Two of these close the differential of a model truck, one on each face of its ring gear; 120,000 a year. Datum: the gear's end face, z outward, the gear's axis as centre. The gear is 14.2 mm thick.

An output shaft, 4.98 mm across, turns in the cover. A bearing's inner ring, 7 mm across, faces it at z = 3.9, and the housing's wall is level with that. Two M3 countersunk screws enter the gear at (0, ±10.5).

Four planet pins, 2 x 18 mm, stand at a radius of 8.4 mm, 24.6° either side of the x axis. Their ends reach z = 1.9. Two planets, at 24.6° and 204.6°, lie toward the far cover and end 5.1 mm below this face; something must keep them there. The other two planets, 8.4 mm across their tips, and the shaft's sun gear, 11.2 mm across, turn beside that space and end 0.1 mm below this face.

Each pin pushes sideways with up to 185 N, shared by both covers. Packed with grease.

The cover is a bearing for four pins and a shaft, and a lid. Glass-filled nylon, PA6-GF30, does all three in one moulding, and both covers come from the same mould.

It is a disc 29 mm across and 3.2 mm thick. The pins sit in blind 2.05 mm holes, 2.2 mm deep, so they can't wander out, and 1 mm of floor remains. The nearer cover takes about 100 N of a pin's load, on the 1.9 mm that the pin reaches into it: 100 / (2 x 1.9) = 26 MPa.

Two stubs, 5.1 mm across and 4.8 mm long, reach into the gear round the pins and stop 0.3 mm short of the far planets, which holds them in their place. They also lengthen the pins' support.

The shaft's bore is 5.1 mm. A 6.9 mm collar rises to z = 3.65 and would touch only the bearing's inner ring, with 0.25 mm of play. The screw heads are sunk, since the housing's wall is close.

CAD program (CadQuery, mm):

```python
"""Differential cover."""

from math import asin, cos, degrees, radians, sin
import cadquery as cq

DRAFT = 0.7
CLEAR = 3.2
HEAD_SUNK = 6.8
BORE = 5
DOWEL = 2
DIFF_MODULE = 0.7
SUN = 14
PLANET = 10
RING_HALF, DIFF_COVER_T, DIFF_SCREW_R = 7.1, 3.2, 10.5
CASE_IN = 11


def polar(r, angle, about=(0, 0)):
    return about[0] + r * cos(radians(angle)), about[1] + r * sin(radians(angle))


ORBIT, PLANET_WAY = DIFF_MODULE * (SUN + PLANET) / 2, degrees(asin(PLANET / (SUN + PLANET)))
PLANET_PINS = [polar(ORBIT, a + s * PLANET_WAY) for a in (0, 180) for s in (-1, 1)]
DIFF_SCREWS = [(0, -DIFF_SCREW_R), (0, DIFF_SCREW_R)]

PLANET_STEP = -2

cover = (
    cq.Workplane("XY")
    .circle(29 / 2)
    .extrude(DIFF_COVER_T)
    .union(cq.Workplane("XY").circle(6.9 / 2).extrude(CASE_IN - RING_HALF - 0.25))
    .cut(cq.Workplane("XY").circle((BORE + 0.1) / 2).extrude(CASE_IN))
)

bosses = (
    cq.Workplane("XY")
    .pushPoints(PLANET_PINS[1::2])
    .circle(5.1 / 2)
    .extrude(0.3 - RING_HALF - PLANET_STEP, taper=DRAFT)
)
pins = (
    cq.Workplane("XY", origin=(0, 0, -RING_HALF))
    .pushPoints(PLANET_PINS)
    .circle((DOWEL + 0.05) / 2)
    .extrude(RING_HALF + 2.2)
)
cover = cover.union(bosses).cut(pins)

# For ISO 10642 M3 heads
result = (
    cover.copyWorkplane(cq.Workplane("XY", origin=(0, 0, DIFF_COVER_T)))
    .pushPoints(DIFF_SCREWS)
    .cskHole(CLEAR, HEAD_SUNK, 90)
)
```
